- A user presses this with a fingertip to stop a tool's spindle turning while a nut is loosened. It pushes a steel pin inward and must come back by itself.
- All distances are from the spindle's axis, along the pin.
- Pin: 3 mm across, 14 mm long, knurled at its outer end and fixed to this part. Its inner end rests at 6.6 mm and must travel 2.5 mm inward, no further.
- A brass bush has a flat face at 11 mm, through which the pin slides.
- Return spring: 6 mm outside, standing on that face round the pin. It is 6.5 mm long at rest, pushing with 4.3 N, and gives 7.4 N when pressed.
- The housing, in two halves, has a 9 mm hole from 16 to 20 mm, where it ends in the open. Inside 16 mm the hole is 11 mm wide. The part is laid in before the halves close, and must not fall out.
- Finger force up to 15 N; wiped with ethanol. 3,000 a year.

One moulding can be knob, spring seat and both stops. I mould it in PA6, which slides well in the housing and is tough enough for a pressed-in pin.

The stem is 8.6 mm across in the 9 mm hole. A 10.6 mm flange behind the hole's shoulder keeps it in against the spring. Inward, a skirt ends 13.5 mm from the axis, so it meets the bush's face after exactly 2.5 mm. Any harder push then goes into the bush, not into the spring or the pin's tip.

The skirt surrounds a 6.3 mm pocket for the spring. It is 4 mm deep, which is the spring's length when pressed. Beyond it, a 2.94 mm hole grips the knurled pin over 3.1 mm and stops it at the right depth. That leaves 1 to 1.4 mm of plastic under the fingertip.

The outer end is rounded and stands 2 mm out of the housing. The mould parts at the flange. The gate sits on a flat there, so its stub has 0.8 mm before it could rub on the housing.

CAD program (build123d, mm):

```python
"""Lock button. z = 0 is the flange's inner face, 15 mm from the spindle's axis; z points outward, to the fingertip."""

from build123d import *

NOSE_HEX = 22
LOCK_TRAVEL = 2.5
BUTTON_D, BUTTON_H, BUTTON_FLANGE_D, BUTTON_FLANGE, BUTTON_Y = 8.6, 7, 10.6, 1, 15
BUTTON_FLAT = 4.7  # the gate lies on this flat of the flange, clear of the shells
LOCK_PIN_D = 3
LOCK_PIN_L = 14
LOCK_PIN_Y = 6.6
LOCK_SPRING_D = 6
LOCK_SPRING_L = 6.5


def turned(outline):
    """A solid of revolution about z from (r, z) corners."""
    with BuildPart() as solid:
        with BuildSketch(Plane.XZ):
            Polygon(*[(-r, z) for r, z in outline], align=None)
        revolve(axis=Axis.Z)
    return solid.part


wall = NOSE_HEX / 2 - BUTTON_Y
skirt, seat, deep = wall + LOCK_TRAVEL, wall + LOCK_SPRING_L, LOCK_PIN_Y + LOCK_PIN_L - BUTTON_Y  # the skirt meets the nose bush at the end of the stroke
r, pocket, pin = BUTTON_D / 2, LOCK_SPRING_D / 2 + 0.15, LOCK_PIN_D / 2 - 0.03
with BuildPart() as button:
    add(turned([(pocket + 0.05, skirt), (r - 0.05, skirt), (r, 0), (BUTTON_FLANGE_D / 2, 0), (BUTTON_FLANGE_D / 2, BUTTON_FLANGE), (r, BUTTON_FLANGE),
                (r - 0.1, BUTTON_H - 1), (0, BUTTON_H), (0, deep), (pin, deep), (pin, seat), (pocket, seat)]))
    fillet(button.edges().filter_by(GeomType.CIRCLE).sort_by(Axis.Z)[-1], 2)
    split(bisect_by=Plane.YZ.offset(BUTTON_FLAT), keep=Keep.BOTTOM)

result = button.part
```
